Loose wiring and a moving lift share the inside of our robot. Please design the partition that keeps them apart and holds the wiring that runs across the machine.

Datum: x forward from the drive axle, y from the centreline, z from the ground. The lift is ahead of the partition: its base plate ends at x -180 and is 118 high, and a skirt moves up and down at x -171.5, out to y ±257.5. Wiring is behind.
- Standing surface: steel shelves at z 106 on both sides, outward from y 108, with M4 threads at x -197, y ±124 and ±150.
- Deck above: z 195, with a lip down to z 185 at x -190.5, over y ±245. Body walls: y ±271, with rims in to y ±251 at z 191 to 195, between which the partition goes in from above.
- Cable ducts, 40 wide and 16 high, pass through at y ±224, standing on z 140.
- One loom for the lift passes at y -144, z 140, in a grommet for an 18 mm hole.
- Five cable clips, one M3 screw each, at (y, z) 30, 140; -100, 140; 147, 174; 30, 174; -100, 174.

The load is only the leads' weight. 200 a year.

The part separates and supports, and carries almost nothing, so thin sheet is right. I take 2 mm DC01, laser-cut, bent and zinc plated. A plastic sheet would need inserts for the clips; steel takes M3 threads directly.

The upright stands at x -183 to -181, which is 1 mm behind the lift's base and 9.5 mm behind the skirt. It is 498 mm wide and runs from z 112 to 189, so it covers the height where leads could reach the skirt, and stays below the deck.

The steel does not cover the whole width. The upright ends 22 mm short of each wall, and the skirt reaches 8.5 mm past its ends, so past the bare sheet a loose lead could slip round and be rubbed through. A wider sheet would not pass the rims. Each end therefore gets a flap of 2 mm rubber on its rear face, from y ±237 to ±270 and over the sheet's full height, cut out round the duct. It starts no further in because the radio's case stands 1 mm behind the sheet as far as y -236. Two M3 x 5 screws hold each flap from behind, in tapped holes at y ±242, z 126 and 173, one below the duct and one above. On the front face their heads would be in the way of the duct and its lid, which go in from above close ahead of the sheet; from behind, the screws' tips stand out only about 1 mm there. The flap is folded back to pass the rim as the sheet goes in, and is laid out to the wall below it; folded forward round the sheet's end, its 2 mm would fill the whole gap to the rim.

Two feet, each 44 mm wide, are bent back toward the wiring side on one common line. Each has two clearance holes over the shelf's M4 threads. The screws can be reached from above before the deck goes on.

Each duct gets an opening of 41 x 17 mm, which gives it half a millimetre all round. The loom's hole is 18 mm for its grommet. Five tapped holes hold the clips in two rows, so the leads run across behind the sheet.

CAD program (CadQuery, mm):

```python
"""Lift guard. Stands on the caster shelves, between the rear bay's leads and the lift, lets the ducts through with play, and carries the clips."""

import cadquery as cq

FRAME_T = 6
CASTER_H = 100
SHELF_TOP = CASTER_H + FRAME_T
BRIDGE_Z = 134
BRIDGE_TOP = BRIDGE_Z + FRAME_T
DUCT_Y = 224
DUCT_W = 40
DUCT_H = 16
GUARD_X, GUARD_Y, GUARD_Z, GUARD_FOOT_X, GUARD_FOOT_Y = -183, 249, (112, 189), -202, (114, 158)
GUARD_SCREWS = [(-197, j * y) for j in (1, -1) for y in (124, 150)]
CLIP_SCREW_X = 10
LOWER_ROW_Z, UPPER_ROW_Z = 140, 174
GUARD_CLIPS = [(20, LOWER_ROW_Z), (-110, LOWER_ROW_Z), (137, UPPER_ROW_Z), (20, UPPER_ROW_Z), (-110, UPPER_ROW_Z)]
LOOM_AT = (-130, -144)
LOOM_HOLE_D = 18
THIN_T = 2
CLEAR = {3: 3.4, 4: 4.5, 5: 5.5, 6: 6.6, 8: 9}


def both_ways(points):
    return [(i * x, y) for i in (-1, 1) for x, y in points]


GUARD_CLIP_SCREWS = [(y + CLIP_SCREW_X, z) for y, z in GUARD_CLIPS]
FLAP_SCREWS = both_ways([(242, 126), (242, 173)])  # for a rubber flap behind each end, which closes the gap to the wall


def bent_strip(plane, t, start, corner, end):
    """The section of a sheet bent up from start to end around its outer corner, with an inner radius of one thickness."""
    (x0, _), (x, z), (_, z1) = start, corner, end
    return (
        cq.Workplane(plane)
        .moveTo(x0, z)
        .lineTo(x - 2 * t, z)
        .tangentArcPoint((x, z + 2 * t), relative=False)
        .lineTo(x, z1)
        .lineTo(x - t, z1)
        .lineTo(x - t, z + 2 * t)
        .tangentArcPoint((x - 2 * t, z + t), relative=False)
        .lineTo(x0, z + t)
        .close()
    )


t = THIN_T

# The guard's upright: x is the robot's y, and y the height.
guard = (
    cq.Workplane("YZ", origin=(GUARD_X, 0, 0))
    .moveTo(0, sum(GUARD_Z) / 2)
    .rect(2 * GUARD_Y, GUARD_Z[1] - GUARD_Z[0])
    .pushPoints(both_ways([(DUCT_Y, BRIDGE_TOP + DUCT_H / 2)]))
    .rect(DUCT_W + 1, DUCT_H + 1)
    .pushPoints([(LOOM_AT[1], LOWER_ROW_Z)])
    .circle(LOOM_HOLE_D / 2)
    .pushPoints(GUARD_CLIP_SCREWS + FLAP_SCREWS)
    .circle(3 / 2)
    .extrude(t)
)

for j in (1, -1):
    middle = cq.Plane.named("XZ", origin=(0, j * sum(GUARD_FOOT_Y) / 2, 0))
    foot = bent_strip(middle, t, (GUARD_FOOT_X, SHELF_TOP), (GUARD_X + t, SHELF_TOP), (GUARD_X + t, GUARD_Z[0] + t))
    guard = guard.union(foot.extrude((GUARD_FOOT_Y[1] - GUARD_FOOT_Y[0]) / 2, both=True))

guard = guard.cut(
    cq.Workplane("XY", origin=(0, 0, SHELF_TOP - t))
    .pushPoints(GUARD_SCREWS)
    .circle(CLEAR[4] / 2)
    .extrude(3 * t)
)

result = guard
```
